- Fixed axle for the free side of a robot joint, opposite the motor's output.
- Datum: the flat end of a 7.5 mm boss on the servo's back, which has an M3 thread, 7 mm deep. Case and boss are glass-filled nylon (PA6-GF30).
- On the boss stands a spacer, 2.1 mm long with a 6 mm bore. On that stands a ball bearing, 6 mm bore and 3 mm wide, so its outer face is 5.1 mm from the boss.
- The bearing's inner ring is 7 mm outside; its outer ring starts at 8.9 mm and must turn freely.
- Worst radial load on the bearing: 110 N, when a neighbouring joint stalls. The joint swings ±80°.
- Tightened from outside with a hand key, secured with threadlocker, and removed whenever a link is exchanged.
- Dry, dusty surroundings.
- 70 a year.

One piece has to locate the bearing, keep its inner ring in place and come out with a key, so this is a shoulder screw. Stainless 303, in which it is specified, cuts cleanly and doesn't rust, but is too weak at the relief, as shown below. Shoulder and thread are turned in one chucking, which keeps them concentric; the hexagon socket is broached afterwards.

The shoulder is 5.99 mm across for the 6 mm bores. It is 5.1 mm long, the same as spacer and bearing together, and seats on the boss. The head is 7 mm across, like the inner ring, so it can't touch the outer one.

The M3 thread reaches 5.5 mm into the 7 mm hole, and a relief of 2.3 mm diameter lets the shoulder seat fully. That relief is the weakest section. Alone, it would see 110 N at 3.6 mm, or 396 / 1.19 = 333 MPa, too much for 303. So the shoulder must stay seated. Its edge is 2.85 mm from the axis, so below a screw tension of 396 / 2.85 = 139 N it tips. To keep its whole face shut, from the 3 mm hole to that edge, takes more: (2.85² + 1.5²) / (4 × 2.85) = 0.91 mm, and 396 / 0.91 = 435 N. A torque key set to 0.4 N m gives about 480 N, with a friction of 0.2 at thread and seat; pull and twist together then put about 180 MPa on the relief, which 303 bears. The screw is set to this torque afresh each time it is refitted, with new threadlocker of a kind for plastics; the common kind hardly sets between nylon and stainless. But 480 N is only a tenth above 435 N, and the nylon boss creeps: it can let half of the tension go between refits. At 240 N the shoulder doesn't tip, but its face opens at a stall, and the relief takes a share of the bending that 303 may not bear. So in 303 the screw doesn't surely hold the 110 N, and the steel must change: to stainless 17-4PH, bought aged to H1150, with a yield point of 725 MPa. Pull, twist and the whole bending together put √((116 + 333)² + 3 × 78²) = 469 MPa on the relief, which that steel bears whatever tension is left. The shape stays. The 2.5 mm socket is 1.6 mm deep in a 3 mm head, with a little room below for the broach's chips.

The model, in build123d:

```python
"""Idler screw. Its shoulder seats on z = 0; the thread points to -Z."""

from build123d import *

SERVO_T = 41
BACK_BOSS_H = 2
ARM_T = 2.5
ARM_GAP = 49
BEARING_FLANGE_T = 0.6
INNER_RING_D = 7
IDLER_D = 5.99
IDLER_THREAD = 3
IDLER_THREAD_L = 5.5
IDLER_RELIEF_D = 2.3
IDLER_RELIEF_L = 1.3
IDLER_HEAD_H, IDLER_KEY, IDLER_KEY_DEPTH, IDLER_CHIP_ROOM, IDLER_CHAMFER = 3, 2.5, 1.6, 0.4, 0.3
ARM_OUT = ARM_GAP / 2 + ARM_T
SHOULDER_L = ARM_OUT + BEARING_FLANGE_T - SERVO_T / 2 - BACK_BOSS_H

top, c = SHOULDER_L + IDLER_HEAD_H, IDLER_CHAMFER
with BuildPart() as screw:
    with BuildSketch(Plane.XZ):
        Polygon((0, -IDLER_THREAD_L), (IDLER_THREAD / 2 - c, -IDLER_THREAD_L), (IDLER_THREAD / 2, c - IDLER_THREAD_L),
                (IDLER_THREAD / 2, -IDLER_RELIEF_L), (IDLER_RELIEF_D / 2, -IDLER_RELIEF_L), (IDLER_RELIEF_D / 2, 0),
                (IDLER_D / 2 - c / 2, 0), (IDLER_D / 2, c), (IDLER_D / 2, SHOULDER_L), (INNER_RING_D / 2, SHOULDER_L),
                (INNER_RING_D / 2, top - c), (INNER_RING_D / 2 - c, top), (0, top), align=None)
    revolve(axis=Axis.Z)
    with BuildSketch(Plane.XY.offset(top)):
        RegularPolygon(IDLER_KEY / 2, 6, major_radius=False)
    extrude(amount=-IDLER_KEY_DEPTH, mode=Mode.SUBTRACT)
    with Locations((0, 0, top)):
        Hole(IDLER_KEY / 2, IDLER_KEY_DEPTH + IDLER_CHIP_ROOM)

result = screw.part
```
